This panel closes the left half of a robot tower's front, keeping leaves and drips off the electronics behind it. Thirty a year.

Take x from the tower's centre plane and z from the floor. A central post reaches to x = 20. The mast begins at x = 138, and its front face must stay free for other brackets. Cross bars with M4 slot nuts have their slots at z = 417, 740, 962 and 1,256; the top bar ends at 1,266. All these bars' front faces are flush, except the central post, which stands forward.

Cables pass through at these places: two lift-motor leads in M12 glands at (75, 439) and (104, 439), the arm's bundle in an upright oval grommet for a 30 × 14 hole at (125, 1,006), and a camera lead in a 10 mm grommet at (129.5, 850). Three more holes are shut by blanking plugs: one of 50 mm at (103, 889), and two of 14 mm at (83, 938) and (83, 770).

The panel only covers, so flat 1.52 mm 5052 sheet is enough, laser-cut with all its openings in one go and anodised against the damp.

It runs from x = 20.5 to 138: half a millimetre off the central post, and level with the mast's inner edge, so the mast's face stays free. In height it goes from 408, over the lowest slot, to the top bar's upper edge at 1,266.

Four 4.5 mm holes at x = 125 hold the outer edge on all four bars. Two more at x = 28 hold the inner edge at 740 and 962.

The glands get 12.5 mm holes, and the grommets a 30 × 14 slot and a 10 mm hole. One 50 mm and two 14 mm holes are also cut, for blanking plugs. Corners are rounded by 1.

The model, in FreeCAD:

```python
"""Tower panel left, drawn flat: x runs from the tower's centre plane, y is the height above the floor, and the back lies on z = 0."""

import FreeCAD as App
import Part
from FreeCAD import Vector

UP = Vector(0, 0, 1)
SKIN = 1.52
CLEAR = {2: 2.4, 2.5: 2.9, 3: 3.4, 4: 4.5, 5: 5.5, 6: 6.6, 8: 9}
GROMMET_D, GROMMET_SLOT = 10, (30, 14)  # holes for cables
PLUG_HOLE = 14
BAR = 20
FRAME_X = 148
INSIDE = FRAME_X - BAR / 2
TOWER_TOP = 1266
LEDGE_Z = 407
TOWER_BARS = (740, 962)
PANEL_X = (20.5, INSIDE)
PANEL_SCREWS = [*((125, z) for z in (LEDGE_Z + BAR / 2, *TOWER_BARS, TOWER_TOP - BAR / 2)), *((28, z) for z in TOWER_BARS)]
PORT, GROMMETS, GLANDS, CHAIN_PORT = (103, 889), ((83, 938), (83, 770)), ((75, 439), (104, 439)), (125, 1006)
ROW_CAMERA_Z = 838
CAMERA_PORT = (129.5, ROW_CAMERA_Z + 12)


def holes(points, d, depth):
    return [Part.makeCylinder(d / 2, depth, Vector(x, y, 0), UP) for x, y in points]


def slab(x0, x1, y0, y1, length, r):
    box = Part.makeBox(x1 - x0, y1 - y0, length, Vector(x0, y0, 0))
    corners = [e for e in box.Edges if e.BoundBox.ZLength > length / 2]
    return box.makeFillet(r, corners)


def slot(point, length, width, depth):
    """A slot with round ends, its length along y."""
    x, y = point
    r = width / 2
    h = length / 2 - r
    a, b = Vector(x + r, y - h, 0), Vector(x + r, y + h, 0)
    c, d = Vector(x - r, y + h, 0), Vector(x - r, y - h, 0)
    wire = Part.Wire([
        Part.LineSegment(a, b).toShape(),
        Part.Arc(b, Vector(x, y + h + r, 0), c).toShape(),
        Part.LineSegment(c, d).toShape(),
        Part.Arc(d, Vector(x, y - h - r, 0), a).toShape(),
    ])
    return Part.Face(wire).extrude(UP * depth)


part = slab(*PANEL_X, LEDGE_Z + 1, TOWER_TOP, SKIN, 1)
cuts = holes(PANEL_SCREWS, CLEAR[4], SKIN)
cuts += holes([PORT], 50, SKIN)
cuts += holes(GROMMETS, PLUG_HOLE, SKIN)
cuts += holes(GLANDS, 12.5, SKIN)
cuts.append(slot(CHAIN_PORT, *GROMMET_SLOT, SKIN))
cuts += holes([CAMERA_PORT], GROMMET_D, SKIN)

result = part.cut(cuts)
Part.show(result)
```
